This adapter stays on the robot's tool face while the gripper above it is exchanged. z = 0 is the tool face, positive toward the gripper.

Tool face: recess Ø31.5 H7, 6.2 mm deep; four M6 threads, 8 mm deep, on a 50 mm circle at 45°; a Ø6 dowel hole on the same circle at 0°.

Gripper: a tube of Ø70, its end at z = 2, bored to Ø65 up to z = 17.5 and Ø64 above that. It has holes for M4 screws at 0 and 180°, z = 9.5, and at 90° an open slot 3.1 mm wide up to z = 7. The joint must keep out splashes.

The gripper's motor hangs down inside: Ø27.7 to z = 15, Ø22 to z = 3, then Ø25 to z = −1. The circuit board above needs everything kept below z = 20.

Load: 3 kg centred 120 mm out, or 3.5 N m. 1,000 a year.

Everything here is round and concentric, so I turn it from 6061 bar, drill it and anodise it against milk and cleaner.

A spigot of Ø31.46, 4 mm deep, centres it in the tool's recess, and a pressed-in dowel sets its angle. The spigot is hollow down to z = −2, which leaves 1 mm under the motor's tail; without that hollow the gripper would have to be longer.

Four M6 × 12 screws sit in pockets with 5.5 mm of metal under their heads, so 6.5 mm of thread engages. The gripper hides them, so it can come off without disturbing this piece.

The tube slides over a Ø64.92 seat, 15 mm high, onto a 2 mm flange. Two radial M4 threads hold it, and a Ø3 pin in its slot gives it one angle. An O-ring groove near the top seals the bore. Only 0.5 mm is left between groove and screw pockets, which is the thin spot to watch in machining.

The model, in FreeCAD:

```python
"""Gripper base."""

import math
import FreeCAD as App
import Part
from FreeCAD import Vector

SLIP = 0.02
SEAT_PLAY = 0.04
EDGE = 0.3  # lead-in on turned edges
PITCH = {2: 0.4, 2.5: 0.45, 3: 0.5, 4: 0.7, 6: 1}
CLEAR = {2: 2.4, 2.5: 2.7, 3: 3.4, 4: 4.5, 6: 6.6}
DOWEL_D = 3
DOWEL_L = 8
DOWEL_OUT = 2.5
TOOL_CIRCLE = 25
TOOL_RECESS_R = 15.75
TOOL_DOWEL = 6
BODY_R = 35
BODY_BORE = 32.5
FRAME_R = BODY_BORE - SEAT_PLAY
BASE_FLANGE = 2
BASE_T = 17
BASE_POCKET = 18.5
BASE_RECESS = (28.5, 12.8)
BASE_GRIP = 5.5
BASE_SEAL_Z = 14.3
BODY_SCREW_Z = 9.5
GROOVE_R = 31
GROOVE_W = 2.7
UP = Vector(0, 0, 1)


def section(points):
    """Half a section, as (r, z), to revolve about z."""
    corners = [Vector(r, 0, z) for r, z in points]
    return Part.Face(Part.makePolygon(corners + corners[:1]))


def ring_section(r0, r1, z0, z1):
    return [(r0, z0), (r1, z0), (r1, z1), (r0, z1)]


def broken(points, size=EDGE):
    """An anticlockwise section with a chamfer on each square outside corner."""
    out = []
    for a, b, c in zip(points[-1:] + points, points, points[1:] + points[:1]):
        u, v = Vector(*b) - Vector(*a), Vector(*c) - Vector(*b)
        shortest = min(u.Length, v.Length)
        u.normalize()
        v.normalize()
        if b[0] > 0 and u.cross(v).z > 0.99 and shortest > 2.5 * size:
            out += [(b[0] - u.x * size, b[1] - u.y * size), (b[0] + v.x * size, b[1] + v.y * size)]
        else:
            out.append(b)
    return out


def polar(r, angle, z=0):
    return Vector(r * math.cos(math.radians(angle)), r * math.sin(math.radians(angle)), z)


def spaced(count, start=0):
    return [start + 360 * k / count for k in range(count)]


def hole(mouth, out, d, depth):
    """A drill for a flat-bottomed hole; out points out of the metal."""
    return Part.makeCylinder(d / 2, depth + EDGE, mouth + out * EDGE, out * -1)


def tapped(mouth, out, d, thread):
    pitch = PITCH[d]
    return [hole(mouth, out, d, thread), hole(mouth, out, d - pitch, thread + 2.5 * pitch)]


def gripper_base_section():
    pilot, (recess, floor) = TOOL_RECESS_R - SLIP, BASE_RECESS
    return broken([(0, -4), (pilot, -4), (pilot, 0), (BODY_R, 0), (BODY_R, BASE_FLANGE), (FRAME_R, BASE_FLANGE), (FRAME_R, BASE_T), (recess, BASE_T), (recess, floor),
                   (BASE_POCKET, floor), (BASE_POCKET, BASE_FLANGE), (pilot - 2, BASE_FLANGE), (pilot - 2, -2), (0, -2)])


def gripper_base_holes():
    tools = []
    for angle in spaced(4, 45):
        bolt = polar(TOOL_CIRCLE, angle, BASE_T)
        tools += [hole(bolt, UP, 11, BASE_T - BASE_GRIP), hole(bolt, UP, CLEAR[6], BASE_T + 1)]
    tools.append(hole(Vector(TOOL_CIRCLE, 0, 0), UP * -1, TOOL_DOWEL, 5))
    for angle in (0, 180):
        tools += tapped(polar(FRAME_R, angle, BODY_SCREW_Z), polar(1, angle), 4, 9)
    tools.append(hole(Vector(0, FRAME_R, BASE_FLANGE + DOWEL_D), Vector(0, 1, 0), DOWEL_D, DOWEL_L - DOWEL_OUT))
    return tools


base = section(gripper_base_section()).revolve(Vector(), UP, 360)

# Groove for the O-ring in the body's bore
groove = section(ring_section(GROOVE_R, BODY_BORE, BASE_SEAL_Z - GROOVE_W / 2, BASE_SEAL_Z + GROOVE_W / 2))
base = base.cut(groove.revolve(Vector(), UP, 360))

# Turn the seam into line with a bolt hole, so that it splits no face of the rim
base.rotate(Vector(), UP, 45)

for tool in gripper_base_holes():
    base = base.cut(tool)

result = base
Part.show(result)
```
